Needed: 20,000 a year of the upper rubber skin for an outdoor 35 kV cable end. It squeezes a soft seal onto the lug, sheds rain and must pass water on to the lower skin without letting it in between. The cable hangs with its lug up.

Draw it as stored, stretched over a 74 mm core, with x from the core's lug end:
- The seal lies on the core. Its bead ends at x = 19 mm, and this part starts there. Behind the bead the seal is 0.7 mm thick, rises to 3 mm by x = 32 mm, and thins from 78 mm to 0.7 mm again at 88 mm.
- The lower skin starts at x = 210 mm, 76.8 mm outside. Its first skirt rises at x = 250 mm.

Nothing may exceed 120 mm across in the carton.

With the lug up, water runs from this skin onto the lower one, so this one has to lie on top, like a roof tile. It covers the lower skin from x = 210 to 236 mm. That is a 26 mm lap, and it stops 14 mm short of the next skirt.

Track-resistant liquid silicone suits the weather and the surface discharges. The part is moulded smaller, with skirts standing, and stretching folds them back toward the lap.

The wall is mostly 1.9 mm. The bore follows the seal, the core and the lower skin, 0.5 mm tighter in radius than each, so it presses on all three. Just before the lap the outside ramps up over about 7 mm, so the wall doesn't thin where the bore steps out.

Four skirts start behind the seal, from x = 88 mm. Folded, their rims are 90 to 94 mm across, well inside the carton's limit.

CAD program (build123d, mm):

```python
"""Upper insulator."""

from build123d import *

NARROW_R = 37
WALL, GRIP = 1.9, 0.5  # each sleeve is drawn GRIP into what it squeezes
LAYER = WALL - GRIP
BORE_R, BODY_R, LAP_R = NARROW_R - GRIP, NARROW_R + LAYER, NARROW_R + 2 * LAYER
RUBBER_FROM = 19
LAP_TO = 236
LAP_FROM = 210
LAP_RINGS, RING_W, RING_H = (226, 234), 1.2, 0.15
RAMP, BLEND, SWELL, EDGE = 9, 12, 25, 0.5
SEAL_FULL, SEAL_FADE, SEAL_TO, SEAL_T, SEAL_LIP = 32, 78, 88, 3, 0.7
UPPER_SKIRTS = [(88, 124, BODY_R, 42.3, 46.3), (120, 148, BODY_R, 42, 45.2), (145, 178, BODY_R, 42.3, 46.6), (173, 207, BODY_R, 43.5, 47)]
SKIRT_T, SKIRT_RISE, FLARE, ROOT_BLEND, SHOULDER_BLEND, RIM_BLEND = 2, 1.5, 10, 6, 18, 0.9
THROAT = 11  # from the root to the end of the gap under the skirt


def lifted(contour, by):
    return [(x, r + by, blend) for x, r, blend in contour]


def skirts(rows):
    """The contour over each folded skirt: root, shoulder, flare, round rim, underside and throat."""
    contour = []
    for root, rim, sleeve_r, shoulder_r, rim_r in rows:
        flare_r, gap = shoulder_r + SKIRT_RISE, shoulder_r - SKIRT_T - sleeve_r
        contour += [(root, sleeve_r, ROOT_BLEND), (root + RAMP, shoulder_r, SHOULDER_BLEND), (rim - FLARE, flare_r, SWELL),
                    (rim - EDGE, rim_r, RIM_BLEND), (rim, rim_r - SKIRT_T, RIM_BLEND), (rim - FLARE, flare_r - SKIRT_T, SWELL),
                    (root + THROAT, sleeve_r + gap, 0.45 * gap), (root + THROAT, sleeve_r, 0.45 * gap)]
    return contour


def ridges(at, r):
    return [corner for x in at for corner in [(x - RING_W / 2, r, 0), (x, r + RING_H, RING_W), (x + RING_W / 2, r, 0)]]


SEAL_BACK = [(RUBBER_FROM, NARROW_R + SEAL_LIP, 0), (SEAL_FULL, NARROW_R + SEAL_T, 3 * SWELL),
             (SEAL_FADE, NARROW_R + SEAL_T, 2 * SWELL), (SEAL_TO, NARROW_R + SEAL_LIP, 0)]
UPPER_BORE = [*lifted(SEAL_BACK, -GRIP), (SEAL_TO, BORE_R, 0), (LAP_FROM, BORE_R, 0), (LAP_FROM, BODY_R - GRIP, 0), (LAP_TO, BODY_R - GRIP, 0)]
UPPER_BACK = [*lifted(SEAL_BACK[:-1], LAYER), (SEAL_TO, BODY_R + SEAL_LIP, ROOT_BLEND), *skirts(UPPER_SKIRTS)[1:],
              (LAP_FROM - RAMP, BODY_R, BLEND), (LAP_FROM - WALL, LAP_R, BLEND), *ridges(LAP_RINGS, LAP_R), (LAP_TO, LAP_R, EDGE)]
bore = UPPER_BORE
back = UPPER_BACK

outline = bore + back[::-1]
with BuildPart() as part:
    with BuildSketch():
        with BuildLine():
            FilletPolyline([(x, r) for x, r, _ in outline], radius=[blend for _, _, blend in outline], close=True)
        make_face()
    revolve(axis=Axis.X)

result = part.part
```
